The whole body of our greeter robot hangs on one bracket between its spine and the steel mounting plate. It is a 100-a-year part for indoor use.

Take x from the robot's centre, y back from the spine's rear face and z up from the plate, all in mm. The spine is a vertical plate, 6.35 thick, with 5.5 holes at x = ±11, z = 50 and 87; its screws are driven from the front. Other screw heads sit on the spine at x = ±56, and a connector panel starts at z = 103. The plate has a notch in front: within x = ±38 it begins only at y = 27.7.

The torso's rear shell closes round the bracket, and needs a slot wherever the bracket passes through, so keep those places thin.

The worst load is a guest's 50 N on an antenna, 514 above the plate, forward or backward.

A flat web against the spine and two thin legs answer both needs: the legs stand edge-on to the load, and each passes the shell through a narrow slot. One laser-cut blank of 3.04 mm mild steel with two folds gives this shape, and mild steel welds readily to the plate.

The web is 60 mm wide and 66 mm high, which fits below the connector panel and inside the screw heads. Its four 6.4 mm holes take M5 clinch nuts, so nobody has to hold a nut behind the spine.

The legs are 23 mm deep beside the web. Below it they slope back to feet 29 mm long, which start 3 mm behind the plate's notch. At the narrowest place each leg is 18.7 mm deep. There the load makes about 50 × 472 = 23.6 N m, and both legs together have a section modulus of 355 mm³. That gives 66 MPa against a yield of 235.

The part in CadQuery (millimetres):

```python
"""Upright. Here y runs back from the robot's centre, with the spine's rear face at 27.35, and z up from the torso's lower tip, with the plate's top at -4.96."""

import cadquery as cq

PLATE = 3.04
SPINE_T = 6.35
CLINCH = (6.4, 8.7, 2)                  # M5 nut: hole, body, height
HOVER = 8                               # torso's lower tip above the mounting plate's underside
SPINE_Y = 21
SPINE_BACK = SPINE_Y + SPINE_T
SPINE_BOLTS = [(s * 11, z) for z in (45, 82) for s in (1, -1)]
UPRIGHT_W, UPRIGHT_Z, UPRIGHT_DEPTH, UPRIGHT_FOOT = 60, (30, 96), 23, (58, 87)


def block(width, front, back):
    """A block of the upright's height, centred on x, between two y."""
    return cq.Workplane("XY", origin=(0, front, UPRIGHT_Z[0])).box(
        width, back - front, UPRIGHT_Z[1] - UPRIGHT_Z[0], centered=(True, False, False)
    )


def upright_leg():
    """One side of the upright beyond its bend, y and z."""
    root, back, floor = SPINE_BACK + 2 * PLATE, SPINE_BACK + UPRIGHT_DEPTH, PLATE - HOVER
    return [(root, UPRIGHT_Z[0]), (root + 4, UPRIGHT_Z[0]), (UPRIGHT_FOOT[0], floor), (UPRIGHT_FOOT[1], floor), (back, UPRIGHT_Z[0] + 14), (back, UPRIGHT_Z[1]), (root, UPRIGHT_Z[1])]


side, root = (UPRIGHT_W - PLATE) / 2, SPINE_BACK + 2 * PLATE + 1

# bent web: inner bend radius PLATE, outer 2 * PLATE
outside = block(UPRIGHT_W, SPINE_BACK, root).edges("|Z and <Y").fillet(2 * PLATE)
inside = block(UPRIGHT_W - 2 * PLATE, SPINE_BACK + PLATE, root + PLATE).edges("|Z and <Y").fillet(PLATE)

leg = (
    cq.Workplane("YZ", origin=(side, 0, 0))
    .polyline(upright_leg())
    .close()
    .extrude(PLATE / 2, both=True)
)

bolt_holes = (
    cq.Workplane("XZ", origin=(0, SPINE_BACK, 0))
    .pushPoints(SPINE_BOLTS)
    .circle(CLINCH[0] / 2)
    .extrude(-PLATE)
)

result = (
    outside.cut(inside)
    .union(leg)
    .union(leg.mirror("YZ"))
    .cut(bolt_holes)
)
```
